A battery carriage needs a lid over its electronics that students can lift off with a screwdriver. Measure x from the carriage's rear edge, y from its middle and z from the deck. The circuit board spans x = 7.5 to 45 and y = -37 to 41, with plugs up to z = 29.4. A plate with its top at z = 35.7 starts at x = 45.5; 2.9 mm screws can pass through it at x = 49.7, y = ±14 and ±33.5. A servo's crank sweeps over x = 51 and beyond at z = 37.9. A motor swings in the corner x below 25, y above 9, up to z = 34. The battery, x = 16.5 to 41.5 and 13 mm high, slides in from the side at y = -37 and must not slide out. In front of it leads rise to the board from a slot in the deck, x = 24 to 38, y = -41.8 to -37.8. A switch at y = 43.6, x = 26 to 47, up to z = 15.1, stays in reach; the wall that holds it spans x = 25 to 49, up to z = 18. Five a year, near warm motors.

The lid carries no load, so 1.8 mm walls are enough. PETG stands the warmth of motors and battery better than PLA. It is printed on its roof, so that rear wall and sides stand upright and their openings end at the top. Only the battery's rib, which reaches 4.9 mm out from the wall, starts in the air and needs a support.

It has a rear wall, two sides and a roof, and is open in front, where the plate and its stand close it. The roof rests on the plate and is held there by four screws. Its top is at z = 37.5, which leaves 0.4 mm under the crank, and a notch in the front edge gives more room round the crank's end. Above the plugs 6.3 mm remain for leads to bend.

The corner where the motor swings is cut away up to z = 34.4. A second opening, 18.4 mm high, leaves the switch free.

Inside the near wall a 3 mm rib ends 0.3 mm from the battery. The battery is thus shut in without a latch. To take it out, lift off the lid, pull the battery's plug and those of the leads in front of it, and unscrew and lift the board, as the battery's plug doesn't pass the notch in the board's edge.

The model, in CadQuery:

```python
"""Cover. The top of the deck, from which the brief measures z, is at z = 50 here."""

import cadquery as cq

CLEAR = 3.3
DECK_Z = (44.5, 50)
COVER_X, COVER_HALF, COVER_TOP, COVER_WALL = (5, 55.5), 44, 87.5, 1.8
BAY_Y, BAY_TOP = 9, 84.4  # the cover's far rear corner is open for the travel motor's swing
PEDESTAL_X = (46, 79.5)
PLATE_Z = (79.7, 85.7)
COVER_SCREWS = [(49.7, y) for y in (-33.5, -14, 14, 33.5)]
BATTERY, BATTERY_AT = (25, 46, 13), (29, -14)
BOARD_Z = 68
SWITCH_WALL_X = 25


def slab(x, y, z):
    """A block between two values on each axis."""
    size = [b - a for a, b in (x, y, z)]
    return cq.Workplane("XY").box(*size, centered=False).translate((x[0], y[0], z[0]))


low, inner = DECK_Z[1], COVER_HALF - COVER_WALL
result = (
    slab(COVER_X, (-COVER_HALF, COVER_HALF), (low, COVER_TOP))
    .faces(">Z").edges("|X").chamfer(1.2)
    .cut(slab((COVER_X[0] + COVER_WALL, COVER_X[1]), (-inner, inner), (low, PLATE_Z[1])))
    .cut(slab((49, COVER_X[1]), (-7.3, 7.3), (PLATE_Z[1], COVER_TOP)))
    .cut(slab((COVER_X[0] + COVER_WALL, 18), (-COVER_HALF, -inner), (low, low + 9)))
    .cut(slab((COVER_X[0], SWITCH_WALL_X), (BAY_Y, COVER_HALF), (low, BAY_TOP)))
    .cut(slab((SWITCH_WALL_X, PEDESTAL_X[0] + 3.4), (inner, COVER_HALF), (low, BOARD_Z + 0.4)))  # over the switch
    .union(slab((19, 22), (-inner, BATTERY_AT[1] - BATTERY[1] / 2 - 0.3), (low, low + BATTERY[2])))  # shuts the battery in
    .faces(">Z").workplane(origin=(0, 0, COVER_TOP))
    .pushPoints(COVER_SCREWS).hole(CLEAR, COVER_WALL)
)
```
